- The ball half of a rod joint on a fast picking robot.
- Datum: ball centre.
- Ball: runs in two plastic liners with a spherical seat of 20.05 mm.
- Socket: its throat is 21 mm across, 5 mm from the ball centre. The rod must swing 38 degrees each way.
- Mount: a flat aluminium face 27 mm from the ball centre, with an M10 thread at least 16.5 mm deep. A hardened washer, 10.5 x 20 x 2, lies on it, and a rubber bellows grips the washer's rim.
- Load: 700 N along the rod, reversing with every pick.
- Tools reach it only from the side.
- Dust, grease and daily wash water.
- 3,600 a year.

Ball, neck and thread are one piece, so no joint works loose under reversing load. Stainless 420 hardens for the ball and resists the wash water. It is turned, hardened, ground and passivated.

The neck is 10 mm. At the throat's edge that leaves about 39 degrees of swing, just over the 38 asked. At 700 N, 10.6 mm from the ball centre, it bends with 76 MPa. A 6 mm radius leads into a cone that widens to an 18 mm collar.

The collar must stay shut on its washer under 700 N x 27 mm = 19 N m. That takes about 6.3 kN of preload, or 135 MPa in the 7.7 mm relief behind the collar, where the M10 thread runs out. The stud enters the mount by 14 mm, of which 13 mm is threaded.

Two flats, 16 mm across, take a spanner from the side. The ball's free end is cut flat by 1.5 mm.

CAD program (CadQuery, mm):

```python
"""Ball stud."""

import math
import cadquery as cq


class Ring:
    """A washer."""

    def __init__(self, bore, outside, width):
        self.bore = bore
        self.outside = outside
        self.width = width


BALL_D, STUD_NECK_D, STUD_COLLAR_D, STUD_FLATS = 20, 10, 18, 16
STUD_NECK, STUD_COLLAR, STUD_SEAT, STUD_END, STUD_RELIEF = 12, 20, 27, 41, (7.7, 3)
STUD_WASHER = Ring(10.5, 20, 2)  # hardened, 300 HV
STUD_SHOULDER = STUD_SEAT - STUD_WASHER.width


def half_section():
    """A half section to revolve about Z, with rounds at the neck and in the relief."""
    relief_d, relief = STUD_RELIEF
    neck_r, collar_r, relief_r = STUD_NECK_D / 2, STUD_COLLAR_D / 2, relief_d / 2
    neck_round, relief_round = 6, 1
    slope = math.atan2(collar_r - neck_r, STUD_COLLAR - STUD_NECK)
    setback = neck_round * math.tan(slope / 2)
    return (
        cq.Workplane("XZ")
        .moveTo(0, 0)
        .lineTo(neck_r, 0)
        .lineTo(neck_r, STUD_NECK - setback)
        .tangentArcPoint(
            (neck_r + setback * math.sin(slope), STUD_NECK + setback * math.cos(slope)),
            relative=False,
        )
        .lineTo(collar_r, STUD_COLLAR)
        .lineTo(collar_r, STUD_SHOULDER)
        .lineTo(relief_r + relief_round, STUD_SHOULDER)
        .tangentArcPoint((relief_r, STUD_SHOULDER + relief_round), relative=False)
        .lineTo(relief_r, STUD_SHOULDER + relief - relief_round)
        .tangentArcPoint((relief_r + relief_round, STUD_SHOULDER + relief), relative=False)
        .lineTo(5, STUD_SHOULDER + relief)
        .lineTo(5, STUD_END - 1)
        .lineTo(4, STUD_END)
        .lineTo(0, STUD_END)
        .close()
    )


def stud_blank(ball_d=BALL_D):
    # all that stands beyond the machined face
    beyond = (
        cq.Workplane("XY", origin=(0, 0, 1.5 - BALL_D / 2))
        .rect(2 * ball_d, 2 * ball_d)
        .extrude(-ball_d)
    )
    shank = half_section().revolve(360, (0, 0, 0), (0, 1, 0))
    return cq.Workplane("XY").sphere(ball_d / 2).union(shank).cut(beyond)


flats = (
    cq.Workplane("XY", origin=(0, 0, (STUD_NECK + STUD_SEAT) / 2))
    .pushPoints([(side * (STUD_FLATS / 2 + 2), 0) for side in (1, -1)])
    .box(4, STUD_COLLAR_D, STUD_SEAT - STUD_NECK)
)

result = stud_blank().cut(flats)
```
